Each battery of a tracked robot is held against its frame by a sheet-metal carrier. Between the battery's broad face, 127 mm wide and 112 mm high, and the carrier's flat inner face there is a gap of 1.0 mm. Fill it so that the battery cannot rattle.

The battery weighs 1.4 kg. Count on jolts of 5 g, or about 70 N, toward the carrier. Crews change batteries in the field, often with gloves and in the wet, so your part must stay with the carrier and must not make it hard to close. The battery's plastic case may vary by a few tenths of a millimetre. Four batteries on each of 40 robots makes 160 a year.

The gap is small and the case varies, so the filler has to be soft and a little too thick. Foam of 1.5 mm, squeezed to 1.0 mm, still presses if the case comes out a few tenths small, and a crew can close the carrier by hand.

A pad of 100 x 40 mm in the middle of the face is enough. It spreads the 70 N jolt over 4,000 mm², which is 0.018 MPa. Covering the whole face would need more than three times the closing force for the same squeeze. The long side lies across the battery, so that it cannot rock from side to side.

The corners are rounded to 4 mm, because square ones peel first. The pad is cut from sheet and glued to the carrier, so it comes away with it and cannot get lost.

The model, in FreeCAD:

```python
"""Pack pad. Foam, drawn free.

x runs along the battery's width from its middle, y inward from the hull's side, and z up from the ground.
The carrier's inner face, to which the pad is glued, lies at y = -73, and the battery's broad face at y = -72."""

import FreeCAD as App
import Part
from FreeCAD import Vector


GASKET_T = 1.5
RAIL_Z = (37, 45)
PACK_OUT = -72
PACK_HIGH = 112
PACK_Z = RAIL_Z[1] + PACK_HIGH / 2
CARRIER_IN = PACK_OUT - 2 * GASKET_T / 3


foam = Part.makeBox(2 * 50, GASKET_T, 2 * 20, Vector(-50, CARRIER_IN, PACK_Z - 20))
corners = [e for e in foam.Edges if e.BoundBox.YLength > GASKET_T / 2]
foam = foam.makeFillet(4, corners)

result = foam
Part.show(result)
```
